- Two of these carry a pick-and-place module on a machine bed, each lying across the module. 600 a year.
- Datum: the foot's centre, x across the module, y along it.
- Above: the module's flat underside, 102 mm wide, with M5 threads 9 mm deep at (±44, ±10) and 4 mm dowels at (±44, 0) that stand out 5 mm.
- Below: the bed, with M5 threads at (±57, ±10). These screws must go in from above with the module in place.
- A motor hangs beside the module from x = 61 outward, 5 mm above the underside's level. The key has to pass between it and the module.
- The underside may stand up to 15 mm above the bed, and the foot may be up to 140 mm long.
- Load: module and payload, 11.5 kg at 3 g, so about 170 N a foot. Dry indoor use; weight counts.

Two sets of M5 screws pull in opposite directions through one plate. The module's screws must be sunk from below so that the foot lies flat on the bed, and the bed's screws are sunk from above, just outside the module's side. At 10 mm thick, a 5.5 mm counterbore hides a 5 mm head and leaves 4.5 mm under it.

The counterbores are 9.5 mm across. Those at x = 57 start at 52.25, clear of the module's side at 51. Those at x = 44 end at 48.75, so 3.5 mm of metal stays between the two sets. A length of 128 mm puts 7 mm beyond the outer hole centres; the width is 40 mm.

At 170 N strength doesn't matter, so I use aluminium 6061-T6, about 0.13 kg where steel would be 0.37. It is milled from plate in two set-ups, one for each face. The dowel holes are 4.02 mm and go right through.

The part in build123d (millimetres):

```python
"""Foot."""

from build123d import *

CLEARANCE = {2: 2.4, 3: 3.4, 4: 4.5, 5: 5.5}
COUNTERBORE = {2: 4.2, 4: 8, 5: 9.5}
LEAD_IN = 0.3
EDGE = 0.4
SLIP = 0.02  # a hole that a bought pin, rod or ring slides into is this much larger
DOWEL_D = 4
M5_SINK = 5.5


def mirrored(*points):
    """Each point and its twin across the middle."""
    return [(side * x, y) for x, y in points for side in (1, -1)]


WIDTH = 102
BOSS = 14
BOSS_X = WIDTH / 2 - BOSS / 2
FOOT_L = 128
FOOT_W = 40
FOOT_T = 10
FOOT_HOLE_STEP, MOUNT_ROWS = 20, 114
MOUNT_HOLES = mirrored((MOUNT_ROWS / 2, FOOT_HOLE_STEP / 2), (MOUNT_ROWS / 2, -FOOT_HOLE_STEP / 2))
FOOT_SCREWS = mirrored((BOSS_X, FOOT_HOLE_STEP / 2), (BOSS_X, -FOOT_HOLE_STEP / 2))
FOOT_DOWELS = mirrored((BOSS_X, 0))


def turned(*outline):
    """The solid of an outline of (radius, z) points turned about Z."""
    with BuildPart() as solid:
        with BuildSketch(Plane.XZ):
            Polygon(*outline, align=None)
        revolve(axis=Axis.Z)
    return solid.part


def on_face(normal, points):
    """Places for holes that enter a face with this outward normal."""
    return Locations(*[Plane(point, z_dir=normal) for point in points])


def on_front(z, points):
    return on_face((0, 0, 1), [(x, y, z) for x, y in points])


def on_back(z, points):
    return on_face((0, 0, -1), [(x, y, z) for x, y in points])


def hole(d, *further):
    """Cuts a hole with a chamfered mouth; further: its outline on from there, as (radius, z)."""
    add(turned((0, 0), (d / 2 + LEAD_IN, 0), (d / 2, -LEAD_IN), *further), mode=Mode.SUBTRACT)


def through(d, thickness):
    hole(d, (d / 2, LEAD_IN - thickness), (d / 2 + LEAD_IN, -thickness), (0, -thickness))


def counterbored(m, sink, thickness):
    hole(COUNTERBORE[m], (COUNTERBORE[m] / 2, -sink), (CLEARANCE[m] / 2, -sink), (CLEARANCE[m] / 2, -thickness), (0, -thickness))


def slab(outline, z0, z1):
    """A plate with the edges of both faces broken."""
    with BuildPart() as plate:
        with BuildSketch(Plane.XY.offset(z0)):
            Polygon(*outline, align=None)
        extrude(amount=z1 - z0)
        chamfer(plate.edges().group_by(Axis.Z)[0] + plate.edges().group_by(Axis.Z)[-1], EDGE)
    return plate.part


def foot_outline():
    return [(FOOT_L / 2, -FOOT_W / 2), (FOOT_L / 2, FOOT_W / 2), (-FOOT_L / 2, FOOT_W / 2), (-FOOT_L / 2, -FOOT_W / 2)]


with BuildPart() as foot:
    add(slab(foot_outline(), 0, FOOT_T))
    with on_front(FOOT_T, MOUNT_HOLES):
        counterbored(5, M5_SINK, FOOT_T)
    with on_back(0, FOOT_SCREWS):
        counterbored(5, M5_SINK, FOOT_T)
    with on_back(0, FOOT_DOWELS):
        through(DOWEL_D + SLIP, FOOT_T)

result = foot.part
```
